A white cover closes a robot's upper body between its deck and its load tray. This is the right half. x is from the middle line, y forward from the drive axle, heights from the floor, in mm.

- Deck: top at 295, M4 threads at (200, −110), (200, 120), (110, 240) and (130, −240).
- Body outline: 500 by 580, corners R115. The halves meet at x = 0 in front; behind, a post's side is at x = 78.
- Tray underside: 349.
- Below, a strip that slides rearward has its top at 268. From y = −61 forward, a scanner looks out up to 283.
- An ear, 3 thick, closes the side between that strip and the scanner's bay, from y = −93 to −61 and from 231 up to 299. It is glued inside the cover's wall, its outer face at x = 245.6.
- Two corner lights, 16 high at 299, need 8 of depth and a flush 3 mm lens.
- A flanged USB socket, its nose 14.6 by 7.2, sits at y = 1, and a flanged power button, 13 across, at y = 63. Both are at height 304, their M3 screws 29 apart.
- It carries no payload and comes off for service. 60 a year.

Light pockets, screw wells and a curved outside in one piece would need a costly mould, and 60 a year can't repay it. The half is sintered in PA12 with 3 mm walls and painted.

Its lower edge lies at 269, 1 above the sliding strip, and rises to 285 over the scanner's view. From 318 the wall slopes inward to a top at 344, leaving 5 under the tray.

Four wells, 15 across outside and 10 inside, reach down to the deck. Each has a 3 mm floor with a 7 mm hole for a metal sleeve, so the screw clamps metal and the nylon can't creep loose.

At the corners the wall thickens round the lights. The lens recess is 3.1 deep with 0.3 of play at its edges. The rear end stops 2 short of the post.

CAD program (CadQuery, mm):

```python
"""Right band."""

import math
import cadquery as cq

WIDTH, LENGTH, CORNER = 500, 580, 115
SEAM_GAP = 0.4
BAY_Y, BAY_FLOOR, BAY_TOP = -61, 233, 285
TAB_Y = -93
TAB_H = 68
TAB_INSET = 4.4
GLUE = 0.1  # bond line
SLIDE_GAP = 1  # the strip below draws off rearward under the band with this much room
BAND_WALL, BAND_FOOT, BAND_SHOULDER, BAND_TOP, BAND_SLOPE = 3, 269, 318, 344, 38
SHOULDER_R, CROWN_R = 9, 15
BAND_OPENING = 62  # inset of the opening under the tray
WELL_FLOOR, LIMITER_D = 3, 7  # a metal sleeve takes the preload of each band screw
LIGHT_Z, LIGHT_H, LIGHT_SHORT, LIGHT_LONG, LENS_T, LIGHT_DEPTH = 299, 16, 15, 30, 3, 8
SOCKET_Z, USB_Y, POWER_Y, SOCKET_PITCH = 304, 1, 63, 29
TRAY_Z = 349
POST_W = 156
BAY_T = 3
DECK_Z = 290
DECK_T = 5
BAY_Z = BAY_FLOOR - BAY_T
DECK_TOP = DECK_Z + DECK_T
CORNER_CENTRE = (WIDTH / 2 - CORNER, LENGTH / 2 - CORNER)

BAND_WELLS = [(200, -110), (200, 120), (110, 240), (130, -240)]
LIGHTS = [cq.Plane((CORNER_CENTRE[0], -CORNER_CENTRE[1], LIGHT_Z), xDir=(1, 0, 0), normal=(0, 0, 1)),
          cq.Plane((CORNER_CENTRE[0], CORNER_CENTRE[1], LIGHT_Z), xDir=(0, 1, 0), normal=(0, 0, 1))]
LIGHT_LEAD = (CORNER - LIGHT_DEPTH, LIGHT_LONG - 8, 0)


def outline(inset):
    """The body's plan, set in by inset."""
    return cq.Sketch().rect(WIDTH - 2 * inset, LENGTH - 2 * inset).vertices().fillet(CORNER - inset)


def block(x0, x1, y0, y1, z0, z1):
    return cq.Workplane("XY", origin=(x0, y0, z0)).box(x1 - x0, y1 - y0, z1 - z0, centered=False)


def wells(d, z0, z1):
    return cq.Workplane("XY", origin=(0, 0, z0)).pushPoints(BAND_WELLS).circle(d / 2).extrude(z1 - z0)


def arc_strip(place, outer, inner, longer, half_height):
    """A strip round one corner between two insets, longer than the lens at both ends."""
    short, long = LIGHT_SHORT + longer, LIGHT_LONG + longer
    r_out, r_in = CORNER - outer, CORNER - inner
    c = math.sqrt(0.5)
    return (
        cq.Workplane(place)
        .moveTo(-short, -r_out)
        .lineTo(0, -r_out)
        .threePointArc((r_out * c, -r_out * c), (r_out, 0))
        .lineTo(r_out, long)
        .lineTo(r_in, long)
        .lineTo(r_in, 0)
        .threePointArc((r_in * c, -r_in * c), (0, -r_in))
        .lineTo(-short, -r_in)
        .close()
        .extrude(half_height, both=True)
    )


def band_body(wall):
    """The band as a solid, or with wall the room inside it."""
    lean = math.atan2(BAND_TOP - BAND_SHOULDER, BAND_SLOPE)
    shoulder = BAND_SHOULDER - wall * math.tan(math.pi / 4 - lean / 2)
    slope = (
        cq.Workplane("XY", origin=(0, 0, shoulder))
        .placeSketch(outline(wall))
        .extrude(BAND_TOP - wall - shoulder, taper=90 - math.degrees(lean))
    )
    return (
        cq.Workplane("XY", origin=(0, 0, BAND_FOOT))
        .placeSketch(outline(wall))
        .extrude(shoulder - BAND_FOOT)
        .union(slope)
        .edges().filter(lambda e: abs(e.Center().z - shoulder) < 0.01)
        .fillet(SHOULDER_R - wall)
        .faces(">Z").edges()
        .fillet(CROWN_R - wall)
    )


def band_half():
    """The right half of the band, with the rooms of its two lights."""
    opening = cq.Workplane("XY", origin=(0, 0, BAND_SHOULDER)).placeSketch(outline(BAND_OPENING)).extrude(BAND_TOP)

    # the lower edge rises over the scanner bay
    edge = [(TAB_Y + 6, BAND_FOOT), (TAB_Y + 18, BAY_TOP)]
    step = (
        cq.Workplane("YZ")
        .polyline([(TAB_Y - 10, BAND_FOOT), (TAB_Y - 10, 0), (LENGTH, 0), (LENGTH, BAY_TOP), edge[1], edge[0]])
        .close()
        .extrude(WIDTH)
        .edges(cq.selectors.NearestToPointSelector((WIDTH / 2, *edge[1]))).fillet(22)
        .edges(cq.selectors.NearestToPointSelector((WIDTH / 2, *edge[0]))).fillet(6)
    )

    half = (
        band_body(0)
        .cut(band_body(BAND_WALL))
        .cut(opening)
        .cut(step)
        .union(block(WIDTH / 2 - TAB_INSET + GLUE, WIDTH / 2 - 1, TAB_Y, BAY_Y, BAY_TOP + 1, BAY_Z + SLIDE_GAP + TAB_H))  # the ear's pad
    )

    for place in LIGHTS:
        lead = cq.Workplane(place).transformed(rotate=(0, 90, 0), offset=LIGHT_LEAD).circle(5 / 2).extrude(-3)
        half = (
            half
            .union(arc_strip(place, 1, LIGHT_DEPTH + 2.5, 3, LIGHT_H / 2 + 3))
            .cut(arc_strip(place, -1, LENS_T + 0.1, 0.3, LIGHT_H / 2 + 0.3))
            .cut(arc_strip(place, 1, LIGHT_DEPTH, -2, LIGHT_H / 2 - 2))
            .cut(lead)
        )

    return (
        half
        # screw wells down to the deck
        .union(wells(15, DECK_TOP, BAND_TOP - 1))
        .cut(wells(10, DECK_TOP + WELL_FLOOR, BAND_TOP))
        .cut(wells(LIMITER_D, DECK_TOP, BAND_TOP))
        .cut(block(-WIDTH, SEAM_GAP / 2, -LENGTH, LENGTH, 0, TRAY_Z))  # the halves meet at the front
        .cut(block(-WIDTH, POST_W / 2 + 2, -LENGTH, 0, 0, TRAY_Z))
    )


def socket_place(y):
    """On the inside of the band's right wall: x runs forward, z outward."""
    return cq.Workplane("YZ", origin=(WIDTH / 2 - BAND_WALL, y, SOCKET_Z))


SOCKET_HOLES = [(SOCKET_PITCH / 2, 0), (-SOCKET_PITCH / 2, 0)]

part = band_half()
for y in (USB_Y, POWER_Y):
    part = part.cut(socket_place(y).pushPoints(SOCKET_HOLES).circle(3.6 / 2).extrude(BAND_WALL))
part = part.cut(socket_place(USB_Y).rect(15.4, 8).extrude(BAND_WALL))
part = part.cut(socket_place(POWER_Y).circle(13.6 / 2).extrude(BAND_WALL))

result = part
```
